A 230 g walking robot stands on this left foot alone during every second step. Measure from the floor point under the middle of its ankle joint; the joint's axis runs fore and aft, 23 mm up. Two cheeks, 4 mm thick with outer faces 19.5 mm ahead of and behind the datum, come down to 4 mm above the floor. Each has a tongue 17 mm wide and 2 mm long below that, and screw pilots 14 mm apart, 6.5 mm above the floor, reached from outside. The servo's horn lies on the outer face of the rear cheek, midway between the pilots; it ends 6.4 mm above the floor and is about 4.5 mm wide there. During the step the robot's centre of mass comes to about 10 mm inward of the ankle. The robot's middle plane is 21.5 mm inward, and the other foot stands just beyond it. The ankle servo can put 0.15 N m into the foot. The robot walks on smooth indoor tables. One goes into each robot, 50 a year.

The sole has to reach further inward than the centre of mass. Its inner edge is 14.7 mm from the ankle, still 6.8 mm short of the robot's middle plane. With the edge broken, the flat ends at 14.3 mm, 4.3 mm beyond the load. Outward it reaches 24.7 mm. The length is 49 mm, from 22.5 mm behind to 26.5 mm ahead, enough to carry lugs outside both cheeks.

The sole is 4 mm thick, which is where the cheeks end. Slots 2.2 mm deep take their tongues. Two lugs per cheek, 3 mm thick, take the M2 screws, whose heads are sunk 1 mm. The 6 mm between the rear two clears the horn. The raised toe cap has sloping sides, which leave the front screws and a screwdriver a way in.

A rim 2 mm wide and 2.6 mm high follows the outer edge and part of the toe. Shallow round pockets mark the top.

It is filament printed in PLA on its sole, so the walking face is flat and nothing needs support.

CAD program (CadQuery, mm):

```python
"""Left foot."""

import cadquery as cq

ANKLE_Z = 23
PLAY = 0.2  # round a tongue in its slot
LEAD_IN = 0.5
EDGE = 0.4  # broken edges
CLEAR = 2.3
SINK_D = 4.3
FORK_HALF, CHEEK_T = 19.5, 4
CHEEK_REACH = 19
CHEEK_TONGUE = (2, 17)
LUG_PITCH, LUG_RISE, LUG_W, LUG_H, LUG_T, LUG_CORNER, LUG_SINK = 14, 2.5, 8, 6.8, 3, 2.2, 1
SOLE_T = ANKLE_Z - CHEEK_REACH
SOLE_IN, SOLE_OUT, HEEL, TOE = -14.7, 24.7, -22.5, 26.5
HEEL_CORNER, TOE_CORNER_IN, TOE_CORNER_OUT = 4, 7.5, 10
RIM_W, RIM_H, RIM_INSET, RIM_END = 2, 2.6, 1, 11.4
TOE_CAP = (13, 6, 2.6)  # width below and above, height
POCKET_DEPTH, BIG_POCKET, SMALL_POCKET, SMALL_POCKETS = 1.2, 23, 7.6, [(15.8, 4.6), (15.8, -6.2)]


def sole_outline(z):
    """The closed outline of the right sole at height z."""
    return cq.Workplane(origin=(0, 0, z)).polyline([
        (SOLE_IN + HEEL_CORNER, HEEL), (SOLE_OUT - HEEL_CORNER, HEEL), (SOLE_OUT, HEEL + HEEL_CORNER), (SOLE_OUT, TOE - TOE_CORNER_OUT),
        (SOLE_OUT - TOE_CORNER_OUT, TOE), (SOLE_IN + TOE_CORNER_IN, TOE), (SOLE_IN, TOE - TOE_CORNER_IN), (SOLE_IN, HEEL + HEEL_CORNER),
    ]).close()


def make_rim():
    """Rim round the outer edge and the toe."""
    low = HEEL + HEEL_CORNER + RIM_INSET
    window = cq.Workplane(origin=(RIM_END, low, SOLE_T)).box(SOLE_OUT - RIM_END, TOE - low, RIM_H, centered=False)
    return (
        sole_outline(SOLE_T).offset2D(-RIM_INSET, "intersection").extrude(RIM_H)
        .cut(sole_outline(SOLE_T).offset2D(-RIM_INSET - RIM_W, "intersection").extrude(RIM_H))
        .intersect(window)
        .faces(">Z").edges().filter(lambda e: e.Center().y > HEEL / 2)
        .chamfer(EDGE)
    )


def make_toe_cap():
    below, above, height = TOE_CAP
    back = FORK_HALF + LUG_T + EDGE
    front_below, front_above = TOE - EDGE, TOE - RIM_INSET
    cap = (
        cq.Workplane(origin=(0, 0, SOLE_T))
        .moveTo(0, (back + front_below) / 2).rect(below, front_below - back)
        .workplane(offset=height)
        .moveTo(0, (back + front_above) / 2).rect(above, front_above - back)
        .loft()
    )
    # the screws' way past the toe cap
    way = (
        cq.Workplane("XZ", origin=(0, FORK_HALF + LUG_T, SOLE_T + LUG_RISE))
        .pushPoints([(-LUG_PITCH / 2, 0), (LUG_PITCH / 2, 0)])
        .circle(SINK_D / 2).extrude(-(TOE - FORK_HALF - LUG_T))
    )
    return cap.cut(way)


def make_lugs():
    """Six-sided lugs for the two cheeks of a fork whose axis runs along y, with sunk screw holes."""
    half = LUG_W / 2
    lug = (
        cq.Workplane("XZ", origin=(LUG_PITCH / 2, FORK_HALF, SOLE_T))
        .polyline([(half, 0), (half, LUG_H - LUG_CORNER), (half - LUG_CORNER, LUG_H),
                   (LUG_CORNER - half, LUG_H), (-half, LUG_H - LUG_CORNER), (-half, 0)])
        .close().extrude(-LUG_T)
        .faces(">Z").edges("<Y").chamfer(LEAD_IN)
        .faces(">Y").workplane(origin=(LUG_PITCH / 2, FORK_HALF + LUG_T, SOLE_T + LUG_RISE))
        .cboreHole(CLEAR, SINK_D, LUG_SINK)
    )
    pair = lug.union(lug.mirror("YZ"))
    return pair.union(pair.mirror("XZ"))


def make_right_foot():
    sole = (
        sole_outline(0).extrude(SOLE_T)
        .faces("|Z").edges()
        .filter(lambda e: e.Center().z < SOLE_T / 2 or e.Center().y > HEEL + EDGE)
        .chamfer(EDGE)
    )
    slot_width = CHEEK_TONGUE[1] + 2 * PLAY
    slot_length = CHEEK_T + PLAY
    slot_y = FORK_HALF - slot_length / 2
    return (
        sole.union(make_rim())
        .union(make_toe_cap())
        .copyWorkplane(cq.Workplane(origin=(0, 0, SOLE_T)))
        .circle(BIG_POCKET / 2).cutBlind(-POCKET_DEPTH)
        .pushPoints(SMALL_POCKETS).circle(SMALL_POCKET / 2).cutBlind(-POCKET_DEPTH)
        .pushPoints([(0, slot_y), (0, -slot_y)]).rect(slot_width, slot_length).cutBlind(-(CHEEK_TONGUE[0] + PLAY))
        .union(make_lugs())
    )


result = make_right_foot().mirror("YZ")
```
